- In a vacuum valve, two plates ride on a carriage between them. This part stops both plates on the port axis while the carriage goes on 5.5 mm and spreads them.
- Datum: the common axis of two facing 8 mm holes, one in each plate; one is blind, 4.2 mm deep.
- Plates' inner faces: 10 mm apart while travelling, 13.2 mm when spread. They must slide freely along this part.
- Carriage: 10 mm thick, with a 6 mm wide slot that runs past.
- The case's steel end lies 13 mm from the datum when the plates are in place.
- Load: up to 500 N against that end, half from each plate; none once spread.
- Dry ultra-high vacuum, bake at 150 °C with the valve open, 120 °C shut.
- 400 a year.

Everything here slides dry on steel, so I choose PEEK, milled from bar.

- Two pegs of 7.8 mm have 0.2 mm of play in the plates' holes. They hold the plates back but do not guide them.
- The part is 18 mm long over the pegs. Each peg enters its plate 4 mm when travelling, just short of the blind floor, and still 2.4 mm when spread.
- Between the pegs a waist, 5.8 mm wide, runs in the carriage's slot.
- The nose reaches 13 mm to the case's end. It is 8 mm high, so it stays clear of the plates.

With 250 N on each peg, 3.8 mm beyond the nose's edge, bending gives 950 N mm / 44 mm³ = 22 MPa. The nose itself bears 500 N / 46 mm² = 11 MPa. Both are low for PEEK.

The part in OpenSCAD (millimetres):

```openscad
// Stop shoe. Its waist slides in the carriage, and its nose stands still on the case's end. The plates spread along its pegs,
// which have play and only hold them back: each plate is kept square by the twelve balls that it stands on.

$fn = 96;

POCKET_END = 26.5;
CARRIAGE_T = 10;
PEG_HOLE = 8;
PEG_HOLE_DEPTH = 4.2;
PEG_Y = -13.5;
SHOE_SLOT = 6;
SHOE_T = 8;
SHOE_PLAY = 0.2;
PEG_D = PEG_HOLE - SHOE_PLAY;
PEG_L = CARRIAGE_T + 2 * (PEG_HOLE_DEPTH - SHOE_PLAY);
SHOE_W = SHOE_SLOT - SHOE_PLAY;
SHOE_L = POCKET_END + PEG_Y;
SHOE_WAIST = CARRIAGE_T + SHOE_PLAY;

module shoe() {
    difference() {
        cylinder(d = PEG_D, h = PEG_L, center = true);
        for (side = [0, 1])
            mirror([side, 0, 0])
                translate([SHOE_W / 2, -PEG_D / 2, -SHOE_WAIST / 2])
                    cube([PEG_D, PEG_D, SHOE_WAIST]);
    }
    translate([-SHOE_W / 2, -SHOE_L, -SHOE_T / 2])
        cube([SHOE_W, SHOE_L, SHOE_T]);
}

shoe();
```
